Water and dirt enter a pool robot's basket through a mouth in its floor. When the pump stops, this part must shut the mouth so that the dirt stays in.

Datum: a line of three holes behind the mouth, on the level of its rim.
- Holes: 3.1 mm, 70 apart, through 2 mm of plastic; the room below is 4.9 across.
- Mouth: 184.6 wide, from 9.7 to 35.8 in front of the line; its rim is 2.2 wide all round.
- Flow: 10 m³/h from below, which must open it to about 50°.
- Up to 0.5 kg of wet dirt may rest on it when shut.
- Chlorinated water up to 35 °C, sand and leaves.
- Fitted without tools; 20,000 a year.

One piece of silicone can be plate, hinge and fastener, so no pin can clog with sand.

The plate is 191 × 31.5 and 4 thick, and covers the rim with 1 mm to spare at the front and sides. Under the dirt it sags a few tenths of a millimetre. At the hinge's 0.8 it would be 125 times softer and fall into the mouth.

The hinge is a free strip 0.8 thick and about 5 long. Bending it to 50° takes roughly 3.5 N mm. The stream of 2.8 kg/s at nearly 0.6 m/s pushes with 1.6 N, about 30 N mm, so it opens readily. Silicone is slightly heavier than water, and with the strip's spring it drops shut.

Three studs with 4.3 mm barbs push through the holes. A strip 1.8 thick ties them together. The part is pressed in a two-part mould, and the barbs strip out.

CAD program (build123d, mm):

```python
"""Inlet flap. A stiff plate on a thin root. The flow lifts it; it drops when the pump stops, and sags 0.3 under a full basket. y = 0 is the line of its barbed studs."""

import math
from build123d import *

DRAFT = 0.7
INLET_HALF = 90.0
INLET_Y = (-91.0, -66.0)
INLET_STUDS = (-70.0, 0.0, 70.0)


def lean(length, angle=DRAFT):
    return abs(length) * math.tan(math.radians(angle))


def rounded(xs, ys, z, r=0.0, inset=0.0):
    """A level rectangle with round corners."""
    (x0, x1), (y0, y1) = sorted(xs), sorted(ys)
    wire = Wire.make_polygon([(x0 + inset, y0 + inset, z), (x1 - inset, y0 + inset, z), (x1 - inset, y1 - inset, z), (x0 + inset, y1 - inset, z)])
    return Face(wire).fillet_2d(r - inset, wire.vertices()).outer_wire() if r else wire


def block(xs, ys, z0, z1, r=0.0, angle=DRAFT):
    """An upright block that has its sizes at z0 and is drafted toward z1."""
    return Solid.make_loft([rounded(xs, ys, z0, r), rounded(xs, ys, z1, r, lean(z1 - z0, angle))], ruled=True)


def turned(*points, at=(0, 0)):
    """A section (radius, z), turned about an upright axis."""
    section = Face(Wire.make_polygon([(at[0] + 0.6 * r, at[1] + 0.8 * r, z) for r, z in points]))
    return Solid.revolve(section, 360, Axis((*at, 0), (0, 0, 1)))


FLAP_Y, STUD_D, STUD_SEAT, INLET_FLAP_T, FLAP_PLATE_T, FLAP_ROOT = INLET_Y[1] + 8.5, 3.0, 2.0, 0.8, 4.0, 7.5

xs, front = (-INLET_HALF - 5.5, INLET_HALF + 5.5), INLET_Y[0] - 5.5 - FLAP_Y
barb = -STUD_SEAT - 0.05
with BuildPart() as flap:
    add([block(xs, (front, 2.9), 0, INLET_FLAP_T, 4, 0), block(xs, (front, -FLAP_ROOT), 0, FLAP_PLATE_T, 4, 3), block((4 + xs[0], xs[1] - 4), (-2.4, 2.4), 0, 1.8, 1.5, 3)])
    add([turned((0, 0), (STUD_D / 2, 0), (STUD_D / 2, barb), (STUD_D / 2 + 0.65, barb), (1.1, barb - 3), (0, barb - 3), at=(x, 0)) for x in INLET_STUDS])

result = flap.part
```
